A microscope's condenser needs a foot by which it slides from the front into a forked carrier, and can then be centred by 0.85 mm each way, clamped and kept from turning. The carrier's top is the datum: it has a 50 mm bore, 8 mm deep, a front gap 46.6 mm wide, a 3 mm pin standing 1.8 mm up at 31 mm behind and 8 mm left of the axis, and, 4 mm down, three M4 screws and a rear spring plunger that push inward with up to 50 N. Above, the condenser's cup has an M52 x 0.75 thread from 2.2 mm, where its rim lies, to 7.7 mm, and holds an iris (50 x 5 mm, opening 30 mm) that this part must press against a shoulder 18 mm up; a turning ring, 66.9 mm inside, rests on this part around the cup. Yearly need: 2,000.

The foot must take sideways pushes from the screws and still sit flat, and it closes the condenser's cup from below. All of it is round but one slot, so I turn it from 6061 aluminium and anodise it.

Below the 70 mm flange is a cone that widens downward from 42 to 46 mm. The screws press on its slope, so they pull the flange down onto the carrier as they centre it. At 46 mm it passes the 46.6 mm gap, and in the 50 mm bore it has 2 mm all round for centring.

The pin's slot is 3.1 mm wide and open at the flange's rim, so the foot slides over the pin from the front.

The flange is 2 mm thick and carries the turning ring. Above it come the M52 thread and a 49.5 mm spigot that ends 13 mm up, under the iris. The cup's rim then stands 0.2 mm clear of the flange, so the thread clamps the iris and not the rim. The 32 mm bore clears the iris's 30 mm opening.

CAD program (FreeCAD, mm):

```python
"""Condenser base."""

import FreeCAD as App
import Part
from FreeCAD import Vector

KEY_AT = (31, 8)  # a dowel keeps the condenser from turning
CONDENSER_H = 12
FLANGE_T = 2
APERTURE_IRIS_Z = 1
TOP_Z = CONDENSER_H + APERTURE_IRIS_Z

# Turned profile: (radius, z)
CONDENSER_BASE = [
    (23, -7),
    (23, -6),
    (21, 0),
    (70 / 2, 0),
    (70 / 2, FLANGE_T),
    (50.9 / 2, FLANGE_T),
    (50.9 / 2, 3.3),
    (52 / 2, 3.3),
    (52 / 2, 7),
    (49.5 / 2, 7),
    (49.5 / 2, TOP_Z),
    (32 / 2, TOP_Z),
    (32 / 2, -7),
]
points = [Vector(r, 0, z) for r, z in CONDENSER_BASE]
profile = Part.Face(Part.makePolygon(points + points[:1]))
piece = profile.revolve(Vector(0, 0, 0), Vector(0, 0, 1), 360)

# Key slot, open at the rim of the flange
x0 = KEY_AT[0] - 3
notch = Part.makeBox(40 - x0, 2 * 1.55, FLANGE_T, Vector(x0, KEY_AT[1] - 1.55, 0))
upright = [e for e in notch.Edges if e.BoundBox.ZLength > FLANGE_T / 2]
notch = notch.makeFillet(1.52, upright)

result = piece.cut(notch)
Part.show(result)
```
